Design the shelf that carries a laboratory plasma cleaner's mains and control gear and ties its front to its rear panel, 150 a year. (x,y) are mm from the middle of the front panel's outer face, z from the bench.

Its top lies at z 228; the chamber's roof at 214.5.
Front panel's inner face, y 1.5: M5 screws at x −85/5/95, z 242.
Rear panel's, y 364.6: M4 at x 0/±120, z 215.
On top: rail and two cable ducts, M4 at x −110/80, y 165/250/322.5; circuit board, M3 at x −118/−18, y 29/115.
Standing up through it: gas manifold 110×30 at (50,60), thermal cut-out 32×20 at (5,136).
Cable grommets, 20: (−132,216), (133,222), (133,342). Raised cable anchors: x 121, y 188/308. Cable ties: x −134, y 72/105/155; x 120, y 85/135; (−82,192).
Plugs are pushed home with 50 N. The shelf must be earthed; the rail's earth terminals do it, through the rail and its screws.

Since the shelf takes its earth from the rail that is screwed to it, its surface should conduct as it comes. So it is 2 mm 5052 aluminium, laser cut, folded and left bare; steel would need a coat against rust.

- **End flanges:** the front one turns up, because its screws sit 14 mm above the shelf. The rear one turns down to screws 13 mm below.
- **Sides:** both are folded down 15 mm as ribs. A flat sheet of this size, held at its ends, would give about 3.6 mm under 50 N: 50 × 363³ / (48 × 70,000 × 200). The ribs end 12 mm short of the panels.
- **Width:** 300 mm leaves 3 mm of flat sheet between the outermost grommet hole and the bend.
- **Openings:** the manifold's is 116 × 36 mm, 3 mm clear all round. The cut-out's is 40 × 26 mm.
- **Cable ties:** each place has two 8 × 3 mm slots 9 mm apart. The tie goes down one and up the other, so no separate anchor is needed.
- **Threads:** rail, ducts, board and rear panel get pressed-in nuts or standoffs.

The part in CadQuery (millimetres):

```python
"""Shelf. The electrics' mounting plate, which ties the front panel to the rear one.
x and y are the brief's; z = 0 is the shelf's underside, 226 above the bench."""

import math

import cadquery as cq

CLEARANCE = {2.5: 2.9, 3: 3.4, 4: 4.5, 5: 5.5, 6: 6.6}
CLINCH = {3: (4.2, 6.3, 1.5), 4: (5.4, 7.9, 2), 5: (6.4, 8.7, 2)}  # hole, body, height
DEPTH = 368
SHEET = 1.5  # every bend has an inside radius of one thickness
COVER_PLAY = 0.4
LIP_Y = -SHEET - COVER_PLAY
REAR_Y = DEPTH + LIP_Y
GROMMET_HOLE = 20
PLATE = 2  # the shelf's thickness
SHELF_Z, SHELF_W, SHELF_FLANGE, SHELF_REAR_W = 228, 300, 22, 270
SHELF_RIB, SHELF_RIB_SHORT = 15, 12
SHELF_SCREW_X, SHELF_SCREW_Z = (-120, 0, 120), SHELF_Z - 13
GROMMETS = [(-132, 216), (133, 222), (133, 342)]  # mains; interlocks and generator control; gauge and fans
AXIS_X, AXIS_Z = 5, 158
ROOM_W = 190
WALL = 12
BODY_W = ROOM_W + 2 * WALL
FLANGE_SCREW_X, FLANGE_SCREW_Z = (-90, 0, 90), 84
THERMOSTAT_Y = 136
THERMOSTAT_WINDOW = (40, 26)
MANIFOLD_X = 50
MANIFOLD_Y = 60
MANIFOLD_L = 110
MANIFOLD_W = 30
RAIL_X = -15
RAIL_Y = 250
RAIL_SCREWS = 190
DUCT_Y = (165, 322.5)
BOARD_AT = (-68, 72)
BOARD_SCREWS = [(x, y) for x in (-50, 50) for y in (-43, 43)]
CLIP_REACH = 11
LOOM_X = 132
LOOM_BEFORE = 34
LOOM_STANDOFF_D = 7.1
LOOM_TIES = [(LOOM_X, y - LOOM_BEFORE) for _, y in GROMMETS[1:]]
BRIDGE_SLOT, BRIDGE_PITCH = (8, 3), 9  # a tie goes down through one slot of the shelf, and up through the next
BRIDGES = {"mains lane": (-82, 192, 90), "left rear": (-134, 155, 0), "left middle": (-134, 105, 0), "left front": (-134, 72, 0),
           "switch rear": (120, 135, 0), "switch front": (120, 85, 0)}  # x, y, turn


def pair(pitch):
    return (-pitch / 2, pitch / 2)


def fold(side, outside, start, end, height, t=SHEET):
    """Bend and leg of a square flange on a sheet that lies from z = 0 to t. side: "+x", "-x", "+y" or "-y"; outside: where its
    outer face lies; it runs from start to end; height: over the outside, upward or, if negative, downward."""
    way = 1 if side[0] == "+" else -1
    rise = 1 if height > 0 else -1
    u, v = outside - 2 * t * way, 2 * t if height > 0 else -t
    tip = v + height - 2 * t * rise
    mid = t * math.sqrt(0.5)
    if side[1] == "x":
        plane = cq.Workplane("XZ", origin=(0, end, 0))
    else:
        plane = cq.Workplane("YZ", origin=(start, 0, 0))
    return (
        plane.moveTo(u, v - 2 * t * rise)
        .threePointArc((u + 2 * mid * way, v - 2 * mid * rise), (outside, v))
        .lineTo(outside, tip)
        .lineTo(outside - t * way, tip)
        .lineTo(outside - t * way, v)
        .threePointArc((u + mid * way, v - mid * rise), (u, v - t * rise))
        .close()
        .extrude(end - start)
    )


def holes(points, diameter):
    return cq.Workplane("XY").pushPoints(points).circle(diameter / 2).extrude(PLATE)


def window(x, y, length, width, radius):
    return cq.Workplane("XY", origin=(x, y, 0)).rect(length, width).extrude(PLATE).edges("|Z").fillet(radius)


near, far, bend = SHEET, REAR_Y - SHEET, 2 * PLATE
shelf = cq.Workplane("XY", origin=(0, (near + far) / 2, 0)).box(
    SHELF_W - 2 * bend, far - near - 2 * bend, PLATE, centered=(True, True, False)
)
for side, x in (("-x", -SHELF_W / 2), ("+x", SHELF_W / 2)):
    shelf = shelf.union(fold(side, x, near + SHELF_RIB_SHORT, far - SHELF_RIB_SHORT, -SHELF_RIB, PLATE))
shelf = shelf.union(fold("-y", near, AXIS_X - BODY_W / 2, AXIS_X + BODY_W / 2, SHELF_FLANGE + PLATE, PLATE))
shelf = shelf.union(fold("+y", far, *pair(SHELF_REAR_W), -SHELF_FLANGE, PLATE))

shelf = (
    shelf.cut(window(MANIFOLD_X, MANIFOLD_Y, MANIFOLD_L + 6, MANIFOLD_W + 6, 3))
    .cut(window(AXIS_X, THERMOSTAT_Y, *THERMOSTAT_WINDOW, 5))
    .cut(holes(GROMMETS, GROMMET_HOLE))
    .cut(holes([(x - CLIP_REACH, y) for x, y in LOOM_TIES], LOOM_STANDOFF_D))
)
for x, y, turn in BRIDGES.values():
    shelf = shelf.cut(
        cq.Workplane("XY", origin=(x, y, 0))
        .transformed(rotate=(0, 0, turn))
        .rarray(BRIDGE_PITCH, 1, 2, 1)
        .slot2D(*BRIDGE_SLOT, 90)
        .extrude(PLATE)
    )
shelf = shelf.cut(
    holes([(RAIL_X + x, y) for y in (RAIL_Y, *DUCT_Y) for x in pair(RAIL_SCREWS)], CLINCH[4][0])
).cut(holes([(BOARD_AT[0] + x, BOARD_AT[1] + y) for x, y in BOARD_SCREWS], CLINCH[3][0]))

shelf = shelf.cut(
    cq.Workplane("XZ", origin=(0, near, 0))
    .pushPoints([(AXIS_X + x, AXIS_Z + FLANGE_SCREW_Z - SHELF_Z + PLATE) for x in FLANGE_SCREW_X])
    .circle(CLEARANCE[5] / 2)
    .extrude(-PLATE)
).cut(
    cq.Workplane("XZ", origin=(0, far, 0))
    .pushPoints([(x, SHELF_SCREW_Z - SHELF_Z + PLATE) for x in SHELF_SCREW_X])
    .circle(CLINCH[4][0] / 2)
    .extrude(PLATE)
)

result = shelf
```
